A cable stop on a diver's hip is pushed down by up to 450 N. This part hangs it from the jacket's shoulder strap.

Requirements:
- Lower end: round a steel pin of 5 mm diameter, which lies 4 mm deep in a hollow in the stop's back. The hollow is 44 mm long and 8 mm deep, and reaches 41 mm above the pin.
- Upper end: on the jacket's 38 mm webbing, 62 mm above the pin and 28 mm nearer the diver. From there the webbing slopes down and outward behind the strap for about 30 mm.
- It must bend freely as the diver moves, and lie flat against the body.
- It stays on the jacket for good and sees sea water and sun.
- The firm has a sewing bench. It needs 40 a year.

Only tension is carried and the ends move against each other, so this is a strip of webbing, not a bracket. At 25 mm it is narrower than the 38 mm strap that it is sewn along, and fits the 44 mm hollow with room at both sides. At 1.5 mm thick it carries 450 / (25 × 1.5) = 12 MPa.

The lower end loops tightly round the pin and lies back on itself for 20 mm, where it is sewn. From the pin the strap runs straight up in the hollow, then bends toward the diver on an easy 9 mm radius. So it passes behind the stop's upper edge and lies along the jacket's webbing, to which its last 30 mm or so are sewn.

Cutting to length and sewing need no tooling. There is no buckle, because the length is set once, when the strap is sewn on.

The part in OpenSCAD (millimetres):

```openscad
/*
Hanger strap. Sewn along the jacket's lower shoulder strap: the front rope's pull hangs on the shoulder.

x runs toward the diver from the stop's back, and y up from the stop's mid-height; so the pin is at (-4, -16). The width lies along z.
*/

$fn = 96;

WEB_T = 1.5;
BAR_D = 5;
HANGER_W = 25;
HANGER_PIN = [-4, -16];
HANGER_TOP = [24, 46.5];
FRONT_LAP = 20;

BAR_BEND = BAR_D / 2 + WEB_T / 2 - 0.2;  // the loop is bar-tacked tight on its bar

function polar(r, angle) = r * [cos(angle), sin(angle)];

// The straight run between two rounds [x, y, radius; a negative radius turns right]: length and heading.
function run(a, b) =
    let (d = [b[0] - a[0], b[1] - a[1]], span = norm(d), dr = b[2] - a[2])
    [sqrt(span^2 - dr^2), atan2(d[1], d[0]) - asin(dr / span)];

// Points [position, heading] along a course of moves [straight, radius, angle].
function stations(at, heading, moves, i = 0) =
    let (
        length = moves[i][0],
        radius = moves[i][1],
        angle = moves[i][2],
        bend = at + polar(length, heading),
        inward = 90 * sign(angle),
        centre = bend + polar(radius, heading + inward),
        steps = ceil($fn * abs(angle) / 360)
    )
    angle == 0
        ? [[at, heading], [bend, heading]]
        : concat(
            [[at, heading]],
            [for (k = [0 : steps - 1])
                let (h = heading + angle * k / steps)
                [centre - polar(radius, h + inward), h]],
            stations(centre - polar(radius, heading + angle + inward), heading + angle, moves, i + 1)
        );

// The edge that runs beside a course, to its left.
function beside(course, aside) = [for (s = course) s[0] + polar(aside, s[1] + 90)];

module strip_section(course, thickness) {
    left = beside(course, thickness / 2);
    right = beside(course, -thickness / 2);
    polygon(concat(left, [for (i = [len(right) - 1 : -1 : 0]) right[i]]));
}

rounds = [
    [HANGER_TOP[0], HANGER_TOP[1], 0],
    [HANGER_PIN[0] + 12, 14, 9],
    [HANGER_PIN[0], HANGER_PIN[1], -BAR_BEND]
];
upper = run(rounds[0], rounds[1]);
lower = run(rounds[1], rounds[2]);

// The strap loops the pin and lies back along itself for FRONT_LAP, to be sewn there.
step = 54;
close = (2 * BAR_BEND * cos(step) - WEB_T - 0.1) / sin(step);

HANGER_COURSE = stations(HANGER_TOP, upper[1], [
    [upper[0], rounds[1][2], lower[1] - upper[1]],
    [lower[0], BAR_BEND, -180 - step],
    [close, BAR_BEND, step],
    [FRONT_LAP, 0, 0]
]);

linear_extrude(height = HANGER_W, center = true)
    strip_section(HANGER_COURSE, WEB_T);
```
